- Gives a welded lifting column true seats for its guides, screw and safety ladder.
- Datum: column front x = 0, centre plane y = 0, floor z = 0. The front is 384 mm wide, from z = 50 to 2,308. Its corners are rounded at 22 mm, and a window for the lift's gearbox opens it to y = ±98 from z = 75 to 225.
- Two 45 mm wide rails, 1,515 mm long, at y = ±147, mid-height z = 1,090, backs at x = 17; M12 screws every 105 mm.
- Two screw housings, 200 wide × 80 high, at z = 278 and 1,902, backs at x = 15; four M12 each at ±84, ±26.
- A ladder 58 × 11.5 mm slides down from rest between z = 493 and 1,800, at y = -62, back at x = 15. Fourteen M6 shoulder screws guide it at y = -95.5 and -28.5.
- Its 45 mm buffer stands on the lower housing, axis at x = 26, y = -62.
- A cover takes six M6 screws at z = 2,276, y = ±117, ±147 and ±177.
- The lift nut's bracket runs close to the front and needs a free way: its back is at x = 14, from y = -16 to 98, between z = 538 and 1,642, from buffer to buffer. It passes over two limit switches on the front, at y = 72, z = 533 and 1,647.
- Loads: up to 60 kN down on the upper housing, along the screw at x = 78, y = 0, at the drive's peak, and 50 kN down on the lower one.
- 100 a year.

Everything here must line up, yet it sits on a column that welding has pulled. I cut one plate of 20 mm S235 by laser, weld it on, and only then mill all the seats from one zero.

Two 90 mm strips carry the rails in grooves 3 mm deep. The grooves are 46 mm wide, so each 45 mm rail lies against one flank. Two cross bars carry the housings in seats 5 mm deep, which leave a 10 mm ledge above and below. The ledges take the vertical load instead of the bolts: 60,000 / (200 × 5) = 60 MPa. The screw's load runs 60 mm ahead of the ledge, so the bolts must keep the upper housing from tipping: 60 kN × 60 mm = 3.6 kNm, against 4 × 39 kN × 40 mm = 6.2 kNm of clamping. The buffer's 50 kN stands 62 mm off the lower housing's centre. Without help from the bolts it bears on only 3 × (100 - 62) = 114 mm of ledge, and peaks at 2 × 50,000 / (114 × 5) = 175 MPa; the plate yields at 225.

The near strip is wider behind the ladder, to give it a milled seat. That seat ends 1 mm above the ladder, so the ladder can't rise further. A 50 mm notch in the lower seat's upper ledge lets the buffer stand partly inside the plate's thickness. Eight 9 mm holes serve for lifting and clamping.

The part in CadQuery (millimetres):

```python
"""Rail pad. Two strips and two cross bars in one plate, so that the seats of both rails, both housings and the ladder are milled from one zero.

The plate is drawn lying on its back: x, y and z here are the brief's y, z and x.
"""

import cadquery as cq

PITCH = {4: 0.7, 5: 0.8, 6: 1.0, 8: 1.25, 10: 1.5, 12: 1.75, 16: 2.0, 20: 2.5}  # ISO 261 coarse


def grid(xs, ys):
    return [(x, y) for x in xs for y in ys]


def both(size, centre=0):
    return [centre - size, centre + size]


def row(count, pitch, centre=0):
    return [centre + (k - (count - 1) / 2) * pitch for k in range(count)]


def shifted(points, dx, dy=0):
    return [(x + dx, y + dy) for x, y in points]


STROKE, AXIS_Z = 1000, 590  # lift travel, and the faceplate's axis at its lowest
FLOOR_T = 25
FOOT_T = 25
FOOT_TOP = FLOOR_T + FOOT_T
PAD_WIDTH, PAD_T, PAD_TOP, RAIL_Y, RAIL_GROOVE, RAIL_GROOVE_DEPTH = 90, 20, 2293, 147, 46, 3
RAIL_X = PAD_T - RAIL_GROOVE_DEPTH
RAIL_WIDTH = 45
RAIL_PITCH = 105
RAIL_COUNT = 15
RAIL_END = 22.5
RAIL_LENGTH, RAIL_Z, RAIL_GROOVE_X = (RAIL_COUNT - 1) * RAIL_PITCH + 2 * RAIL_END, AXIS_Z + STROKE / 2, (RAIL_GROOVE - RAIL_WIDTH) / 2
RAIL_HOLES, RAIL_GROOVE_LENGTH, RAIL_GROOVE_CORNER = grid([0], row(RAIL_COUNT, RAIL_PITCH)), RAIL_LENGTH + 20, 6
SLIDE_HEIGHT = 460
BUFFER_HEIGHT = 30
OVERTRAVEL = 12
HOUSING_WIDTH = 200
HOUSING_HEIGHT = 80
HOUSING_X = 15
HOUSING_BOLTS = grid(both(84), both(26))
HOUSING_REACH = SLIDE_HEIGHT / 2 + OVERTRAVEL + BUFFER_HEIGHT + HOUSING_HEIGHT
UPPER_HOUSING_Z, LOWER_HOUSING_Z = AXIS_Z + STROKE + HOUSING_REACH, AXIS_Z - HOUSING_REACH  # their outer faces
HOUSING_SEAT, HOUSING_LEDGE = (HOUSING_WIDTH + 20, HOUSING_HEIGHT + 0.05), 10  # each housing lies between two ledges, which take its load up and down
HOUSING_SEAT_Z = both((UPPER_HOUSING_Z - LOWER_HOUSING_Z - HOUSING_HEIGHT) / 2, RAIL_Z)
CAP_SCREW_Z = 2276
CAP_SCREW_PITCH = 30
CAP_SCREW_Y = row(3, CAP_SCREW_PITCH, -RAIL_Y) + row(3, CAP_SCREW_PITCH, RAIL_Y)
ARREST_Y = -62
ABSORBER_BODY = 130
ABSORBER_HEAD = (32, 10)
ABSORBER_STROKE = 35
ABSORBER_ROOM = 50
ABSORBER_Z, ABSORBER_HEIGHT = LOWER_HOUSING_Z + HOUSING_HEIGHT, ABSORBER_BODY + ABSORBER_STROKE + ABSORBER_HEAD[1]
LADDER_X = HOUSING_X
LADDER_WIDTH = 58
LADDER_FOOT = ABSORBER_Z + ABSORBER_HEIGHT
LADDER_TOP = 1800
LADDER_PLAY = 0.5
SHOULDER_D = 8
LADDER_SCREWS = grid(both((LADDER_WIDTH + SHOULDER_D) / 2 + LADDER_PLAY, ARREST_Y), row(7, 205, 1130))
LADDER_PAD_Y, LADDER_PAD_FOOT = -19, LADDER_FOOT + 4
LADDER_SEAT_Y, LADDER_SEAT_Z = (-105, LADDER_PAD_Y + 8), (LADDER_PAD_FOOT - 10, LADDER_TOP + 1)  # its end keeps the ladder from rising
PAD_RAIL_HOLES = [point for y in both(RAIL_Y) for point in shifted(RAIL_HOLES, y, RAIL_Z)]
PAD_CAP_HOLES = grid(CAP_SCREW_Y, [CAP_SCREW_Z])
PAD_CLAMP_HOLES = grid(both(181), row(4, 500, RAIL_Z))  # to lift and clamp it
PAD_HOUSING_HOLES = [point for z in HOUSING_SEAT_Z for point in shifted(HOUSING_BOLTS, 0, z)]


def pocket(points, width, length, floor):
    """The room above a milled seat, with rounded corners."""
    return (
        cq.Workplane("XY", origin=(0, 0, floor))
        .pushPoints(points)
        .rect(width, length)
        .extrude(PAD_T)
        .edges("|Z")
        .fillet(RAIL_GROOVE_CORNER)
    )


pad = (
    cq.Workplane("XY")
    .pushPoints(grid(both(RAIL_Y), [(FOOT_TOP + PAD_TOP) / 2]))
    .rect(PAD_WIDTH, PAD_TOP - FOOT_TOP)
    .extrude(PAD_T)
    .pushPoints(grid([0], HOUSING_SEAT_Z))
    .rect(2 * RAIL_Y, HOUSING_HEIGHT + 2 * HOUSING_LEDGE)
    .extrude(PAD_T)
    # the near strip is wider under the ladder
    .moveTo(-RAIL_Y, LADDER_PAD_FOOT)
    .rect(LADDER_PAD_Y + RAIL_Y, HOUSING_SEAT_Z[1] - LADDER_PAD_FOOT, centered=False)
    .extrude(PAD_T)
    # room for the ladder's buffer
    .moveTo(ARREST_Y, ABSORBER_Z - 1 + HOUSING_LEDGE)
    .rect(ABSORBER_ROOM, 2 * HOUSING_LEDGE)
    .cutBlind(PAD_T)
    .edges("|Z")
    .edges(cq.selectors.BoxSelector((-PAD_TOP, FOOT_TOP + 1, -1), (PAD_TOP, PAD_TOP - 1, PAD_T + 1)))
    .fillet(3)
)

# each rail lies against one flank
pad = pad.cut(pocket(grid(both(RAIL_Y, RAIL_GROOVE_X), [RAIL_Z]), RAIL_GROOVE, RAIL_GROOVE_LENGTH, RAIL_X))
pad = pad.cut(pocket(grid([0], HOUSING_SEAT_Z), *HOUSING_SEAT, HOUSING_X))
pad = pad.cut(
    pocket(
        [(sum(LADDER_SEAT_Y) / 2, sum(LADDER_SEAT_Z) / 2)],
        LADDER_SEAT_Y[1] - LADDER_SEAT_Y[0],
        LADDER_SEAT_Z[1] - LADDER_SEAT_Z[0],
        LADDER_X,
    )
)

pad = (
    pad.copyWorkplane(cq.Workplane("XY", origin=(0, 0, PAD_T)))
    .pushPoints(PAD_RAIL_HOLES)
    .hole(12)
    .pushPoints(LADDER_SCREWS)
    .hole(6)
    .pushPoints(PAD_HOUSING_HOLES)
    .hole(12)
    .pushPoints(PAD_CLAMP_HOLES)
    .hole(9)
    # a blind thread's core runs three pitches on
    .pushPoints(PAD_CAP_HOLES)
    .hole(6, 12)
    .pushPoints(PAD_CAP_HOLES)
    .hole(6 - PITCH[6], 12 + 3 * PITCH[6])
)

result = pad
```
